A small underwater thruster has to lift out of its vehicle as one unit, and this part is the duct round it. It lies in a split seat 66.2 mm across and 108.4 mm long, between 60 mm openings in the skin. Positions count from the duct's middle. The propeller is 57.5 mm across. Three support arms reach the wall 16 mm to one side of the middle, 120 degrees apart, each taking a 2.5 mm screw from outside. In line with one arm, a 3.6 mm motor cable leaves 2.5 mm from the middle, on the same side as the arms; its plug is too big for any hole. The seat has one 5 mm keyway in line with that arm; it runs from the middle toward the arms' side only, and the cable leaves through it. Thrust is 12 N either way and peak torque 0.22 N·m, in salt water. Forty are needed a year.

The bore is 60 mm, flush with the skin's openings, and leaves 1.25 mm round the propeller. With 66 mm outside, the wall is 3 mm. Acetal takes up little water and so keeps these fits. At forty a year the duct is turned and bored from tube, 108 mm long, with 0.5 mm chamfers outside.

Two arm screws are countersunk, so they pass the seat. The third hole is plain, and its screw head stands proud to ride in the keyway. It stops the duct from turning, with 0.22 N·m / 33 mm = 7 N on the head, and lets the thruster in only one way round.

The cable needs a way out that its plug does not have to pass. A 4 mm slot starts at the cable's outlet and runs out through the far end, so the cable slides in sideways. The 12 N of thrust goes through the end faces into the seat.

The part in FreeCAD (millimetres):

```python
"""Tunnel liner."""

import math
import FreeCAD as App
import Part
from FreeCAD import Vector

CLEAR = {2.5: 2.9, 3: 3.4, 4: 4.5, 5: 5.5, 10: 10.2}  # clearance holes
FLAT_HEAD = 2.24  # countersunk head, in diameters
SINK = 0.15  # countersunk heads lie this far under the duct's outside
TUNNEL_D = 60
LINER_D = 66
LINER_L = 108


def sin(degrees):
    return math.sin(math.radians(degrees))


def cos(degrees):
    return math.cos(math.radians(degrees))


SPIDER_FROM = -22
SPIDER_TO = -10
ARM_ANGLES = (0, 120, 240)
ARM_Z = (SPIDER_FROM + SPIDER_TO) / 2
FLANGE_TO = -5
LEAD_OUT = 5
LEAD_SLOT = 4
LEAD_Z = FLANGE_TO + LEAD_OUT / 2


def radial(z, angle, r):
    """On a cylinder about Z: z outward, x along the cylinder."""
    rotation = App.Rotation(
        Vector(0, 0, 1), Vector(sin(angle), -cos(angle), 0), Vector(cos(angle), sin(angle), 0), "ZXY"
    )
    return App.Placement(Vector(r * cos(angle), r * sin(angle), z), rotation)


ARM_HOLES = [radial(ARM_Z, angle, LINER_D / 2) for angle in ARM_ANGLES]


def countersink_d(d):
    return FLAT_HEAD * d + 2 * SINK


def countersunk(d, depth):
    """The room of a hole for a screw with a 90-degree countersunk head, from z = 0 down."""
    rim, r = countersink_d(d) / 2, CLEAR[d] / 2
    shank = Part.makeCylinder(r, depth + r - rim, Vector(0, 0, -depth))
    head = Part.makeCone(r, rim + 0.5, rim - r + 0.5, Vector(0, 0, r - rim))
    return shank.fuse(head)


inner, outer, end = TUNNEL_D / 2, LINER_D / 2, LINER_L / 2
liner = Part.makeCylinder(outer, 2 * end, Vector(0, 0, -end))
liner = liner.makeChamfer(0.5, [e for e in liner.Edges if isinstance(e.Curve, Part.Circle)])
liner = liner.cut(Part.makeCylinder(inner, 2 * end + 2, Vector(0, 0, -end - 1)))

# the key screw keeps its head proud
key_hole = Part.makeCylinder(CLEAR[2.5] / 2, 5.5, Vector(0, 0, -5))
liner = liner.cut(key_hole.transformed(ARM_HOLES[0].toMatrix()))
for place in ARM_HOLES[1:]:
    liner = liner.cut(countersunk(2.5, 5).transformed(place.toMatrix()))

half = LEAD_SLOT / 2
low_left, low_right = Vector(0, -half, LEAD_Z), Vector(0, half, LEAD_Z)
top_left, top_right = Vector(0, -half, end + 1), Vector(0, half, end + 1)
slot = Part.Wire([
    Part.Arc(low_left, Vector(0, 0, LEAD_Z - half), low_right).toShape(),
    Part.LineSegment(low_right, top_right).toShape(),
    Part.LineSegment(top_right, top_left).toShape(),
    Part.LineSegment(top_left, low_left).toShape(),
])
liner = liner.cut(Part.Face(slot).extrude(Vector(LINER_D, 0, 0)))

result = liner
Part.show(result)
```
